Please design the anchor for the calibration screw of a spring gauge. It stands on the back of the body plate, which is the datum: 3 mm aluminium with a 5 mm hole. The front of the plate must stay smooth.

The screw is an M4 x 25 socket cap screw. Its axis runs parallel to the plate, 19 mm behind it, and crosses the stud's axis. In the plate's plane it points at 143.5° from the x-axis, toward a spring leg that pushes back along the screw with up to 32 N. The screw is turned under load, so the anchor may not twist or loosen. Allow for sweat and oil. 3,000 are needed each year.

The load stands 19 mm off the plate: 32 N x 19 mm = 610 N mm, or 50 MPa in a 5 mm shank. Stainless 304 bar carries that and does not rust.

The stud is 8 mm across, which gives the M4 thread two diameters of length and leaves 2 mm of metal on each side of it. It runs 4.5 mm past the screw's axis and stands 23.5 mm off the plate.

It is turned and knurled, then cross-drilled and tapped in a jig. The 3 mm shank, 5.02 mm before knurling, is pressed in flush. The knurl keeps the stud from twisting, and a jig pin through the cross hole aims it during pressing. An estimated 3 kN press force puts about 150 MPa on the section beside the hole.

CAD program (CadQuery, mm):

```python
"""Adjuster stud."""

from math import asin, atan2, cos, degrees, radians, sin
import cadquery as cq


def bearing(v):
    return degrees(atan2(v.y, v.x)) % 360


def rotated(v, angle):
    """A plan vector turned about z."""
    a = radians(angle)
    return cq.Vector(v.x * cos(a) - v.y * sin(a), v.x * sin(a) + v.y * cos(a))


PLATE = 3
PIVOT = cq.Vector(9.5, 18.5)
EDGE = 0.3
RIVET_PROUD = 0.1
FLANGE_T = 1
ARBOR_D = 10.5
PLATE_GAP = FLANGE_T + RIVET_PROUD
LEVER_Z = -PLATE_GAP - PLATE
LEAN = 32
STUD_AT = cq.Vector(-4, 37.5)
STUD_HOLE = 5
KNURL_D = STUD_HOLE + 0.02  # as turned; the knurl raises crests that bite into the plate
WIRE = 2
BODY_LEG_ANGLE = 53.5
COIL_R = 7
COIL_PITCH = 2.1
COIL_TURNS = 5
GROOVE_D = 5
GROOVE_AT = 3.7
COIL_AT = PIVOT + cq.Vector(0, COIL_R - WIRE / 2 - ARBOR_D / 2, LEVER_Z - GROOVE_AT)  # the legs' load holds the coil against the arbor
STUD_REACH = PIVOT + rotated(STUD_AT, LEAN) - cq.Vector(COIL_AT.x, COIL_AT.y)
LEVER_LEG_ANGLE = bearing(STUD_REACH) - degrees(asin((COIL_R + WIRE / 2 + GROOVE_D / 2) / STUD_REACH.Length))
COIL_ANGLE = 360 * COIL_TURNS + 180 + BODY_LEG_ANGLE - LEVER_LEG_ANGLE
COIL_L = COIL_PITCH * COIL_ANGLE / 360
M4 = 4
CROSS_AT = round(COIL_L - COIL_AT.z, 1)
ADJUSTER_D, ADJUSTER_L = 8, CROSS_AT + 4.5


def turned(*profile):
    """A solid about z from its corners (diameter, z)."""
    points = [(0, profile[0][1]), *[(d / 2, z) for d, z in profile], (0, profile[-1][1])]
    return cq.Workplane("XZ").polyline(points).close().revolve(360, (0, 0), (0, 1))


def end(d, z):
    """A chamfered top end."""
    return [(d, z - EDGE), (d - 2 * EDGE, z)]


def shank(d, length):
    """A shank under a shoulder at z = 0, with a lead-in."""
    return [(d - 2 * EDGE, -length), (d, EDGE - length), (d, 0)]


cross_hole = (
    cq.Workplane("YZ", origin=(0, 0, CROSS_AT))
    .circle(M4 / 2)
    .extrude(ADJUSTER_D, both=True)
)
stud = turned(*shank(KNURL_D, PLATE), (ADJUSTER_D, 0), *end(ADJUSTER_D, ADJUSTER_L)).cut(cross_hole)

result = stud
```
